A robot arm stands on a lifting column. This part closes the column's inner tube and carries the arm's round base plate. All positions are from the column's axis.

- Below: an aluminium tube 129 mm square with M6 threads at (±56, ±56).
- Above: a flat plate 196 mm across and 15 mm thick, held by four M8 screws on a 96 mm circle, at 0°, 90°, 180° and 270°. It covers the middle, so nothing may stand proud there.
- Also below, outside the tube: a plastic cable hanger, held by M5 screws at (77, -20) and (77, 40).
- Load: 42 kg, with a tilting moment of 330 N m in any direction.
- Indoor use, 150 a year.

The tube's screws lie under the arm's base plate, so they must go in first and be flush. That calls for a separate plate with countersunk M6 holes at the tube's corners.

I make it 15 mm thick in 6061. The M8 threads then run through 15 mm of metal; at 330 N m one of them pulls with about 330 / 0.096 = 3.4 kN. The tube's screws are 112 mm apart, and two of them share 330 / 0.112 = 2.9 kN.

The plate is 176 mm across, because the hanger's screws at x = 77 lie outside the tube; they keep 11 mm to the edge. The corners are cut back by 36 mm. All holes and the outline are cut from flat tooling plate in one set-up, and the plate is anodised.

CAD program (build123d, mm):

```python
"""Top plate."""

from collections import namedtuple
from build123d import *

DECK_Z = 100
COLUMN_FOOT_T = 12
Section = namedtuple("Section", "w bottom top")
STOP_PIN_H = 4
CARRIER_FRAME_T = 12
OUTER = Section(163, DECK_Z + COLUMN_FOOT_T, 775)
MIDDLE = Section(146, OUTER.bottom + STOP_PIN_H + CARRIER_FRAME_T, 790)
INNER = Section(129, MIDDLE.bottom + 2, 835)
TOP_W = 176
TOP_BEVEL = 36
TOP_T = 15
PITCH = {2: 0.4, 3: 0.5, 4: 0.7, 5: 0.8, 6: 1, 8: 1.25, 12: 1.75, 16: 2}
Holes = namedtuple("Holes", "spots d depth kind sink pitch", defaults=("drill", 0, 0))  # each runs down its spot's z


def circle_of(pcd, count, z, start=0, facing=Rot()):
    return [Rot(0, 0, start + 360 * k / count) * Pos(pcd / 2, 0, z) * facing for k in range(count)]


def spots_at(points, z, facing=Rot()):
    return [Pos(x, y, z) * facing for x, y in points]


def square(half, centre=(0, 0)):
    return [(centre[0] + a * half, centre[1] + b * half) for a, b in ((1, 1), (-1, 1), (-1, -1), (1, -1))]


def clear(m):
    return {2: 2.4, 3: 3.4, 4: 4.5, 5: 5.5, 6: 6.6, 8: 9}[m]


def sunk(spots, m, depth):
    """Clearance holes for ISO 10642 heads."""
    return Holes(spots, clear(m), depth, sink=2.24 * m)


def drill(*groups):
    """Cuts holes in the part being built. A thread's core hole runs three pitches past it."""
    for holes in groups:
        mouth = [(holes.sink + 1, 0.5), (holes.d, (holes.d - holes.sink) / 2)] if holes.sink else [(holes.d, 0.5)]
        pitch = (holes.pitch or PITCH[holes.d]) if holes.kind == "tap" else 0
        core = [(holes.d - pitch, -holes.depth), (holes.d - pitch, -holes.depth - 3 * pitch)] if pitch else []
        profile = [(0, 0.5), *mouth, (holes.d, -holes.depth), *core, (0, -holes.depth - 3 * pitch)]
        with Locations(*holes.spots):
            add(Solid.revolve(outline(corners(profile), Plane.XZ.rotated((0, 0, 40))), 360, Axis.Z), mode=Mode.SUBTRACT)


def corners(profile):
    """A turned profile of (diameter, z) or (diameter, z, chamfer) as points (r, z)."""
    points, out = [Vector(p[0] / 2, p[1]) for p in profile], []
    for k, (p, given) in enumerate(zip(points, profile)):
        neighbours = (points[k - 1], points[(k + 1) % len(points)])
        out += [p + (q - p).normalized() * given[2] for q in neighbours] if len(given) > 2 else [p]
    return [(round(p.X, 4), round(p.Y, 4)) for p in out]


def outline(points, plane=Plane.XY):
    face = Face(Wire.make_polygon(points))
    return plane * (face if face.normal_at().Z > 0 else -face)


def octagon(w, bevel):
    a, b = w / 2, w / 2 - bevel
    return [(a, -b), (a, b), (b, a), (-b, a), (-a, b), (-a, -b), (-b, -a), (b, -a)]


def ports(s):
    """The screw ports in a section's corners"""
    return square(s.w / 2 - 8.5)


HANGER_SCREWS = [(77, -20), (77, 40)]
TOP_HOLES = [sunk(spots_at(ports(INNER), TOP_T), 6, TOP_T + 0.5), Holes(circle_of(96, 4, TOP_T), 8, TOP_T + 0.2, "tap"), Holes(spots_at(HANGER_SCREWS, TOP_T), 5, TOP_T + 0.2, "tap")]

with BuildPart() as plate:
    extrude(outline(octagon(TOP_W, TOP_BEVEL)), TOP_T)
    drill(*TOP_HOLES)

result = plate.part
```
